A swing arm on a vehicle's suspension is pushed by two level springs lying side by side. This part spreads their force into the arm. Datum: the pivot axis, in the arm's middle plane; rearward, outward and up positive.

- Arm: 12 mm steel. Its rear edge stands upright 14 mm behind the pivot, from a step 38 mm up to the arm's top 72 mm up. Below the step it reaches further back.
- Both springs press on a plane 20 mm behind the pivot, 63 mm up.
- Rubber spring: 50 mm diameter, 4 mm inboard, up to 4.9 kN.
- Coil: 26 mm outside, 4 mm wire, 40 mm outboard, up to 0.7 kN. A fixed 16 mm rod runs through it, whose 24 mm head must catch this part when the arm drops.
- The arm swings 3 degrees down and 4.5 up.
- A 40 mm sleeve surrounds the pivot. A plate lies 92 mm up.
- 200 a year.

Between the arm's edge and the springs' plane there are 6 mm, so the seat is a flat 6 mm plate, laser-cut and welded to the arm. It is 86 x 60 mm. Its top and the arm's step match the upper and lower edges of the rubber spring, and its bottom edge stays 8 mm above the sleeve.

A notch 12.2 mm wide and 10 mm deep straddles the arm below the step and locates the plate for welding.

The coil's side overhangs most. At the arm's outer face, the coil and the rubber spring's outer part give about 700 x 34 + 1,250 x 6 = 31,300 N mm. Over the 50 x 6 mm section that is 104 MPa. But the arm ends 16 mm below the seat's top, and backs only 34 mm of that height. If those 34 mm carry it all, the stress is 31,300 / (34 x 6 x 6 / 6) = 153 MPa, still well inside S355.

The rod passes through a slot 17 mm wide and 21 mm high, because the seat moves up and down along the fixed rod as it swings. The 24 mm head still laps both sides by 3.5 mm.

The model, in build123d:

```python
"""Spring seat. Straddles the arm's step; turned round, it serves on the right. Origin: in the plane of the arm's upright edge, on the floor in the vehicle's centre plane, which is 55 below the pivot and 154 inboard of the arm's middle plane; x is outward, y up and z rearward."""

from build123d import *

TAB_PLAY = 0.2
ARM_Y = 160
ARM_T = 12
SPRING_Z = 118
COIL_Y = 194
SPRING_SEAT_T, SPRING_SEAT_Y, SPRING_SEAT_Z, SPRING_SEAT_NOTCH, ROD_SLOT = 6, (123, 209), (83, 143), 10, (21, 17)

(inner, outer), (bottom, top) = SPRING_SEAT_Y, SPRING_SEAT_Z
with BuildPart() as seat:
    with BuildSketch():
        with Locations((inner, bottom)):
            RectangleRounded(outer - inner, top - bottom, 8, align=Align.MIN)
        with Locations((ARM_Y - ARM_T / 2, bottom)):
            Rectangle(ARM_T + TAB_PLAY, 2 * SPRING_SEAT_NOTCH, mode=Mode.SUBTRACT)
        with Locations((COIL_Y, SPRING_Z)):  # the seat swings on the rod
            SlotOverall(*ROD_SLOT, rotation=90, mode=Mode.SUBTRACT)
    extrude(amount=SPRING_SEAT_T)

result = seat.part
```
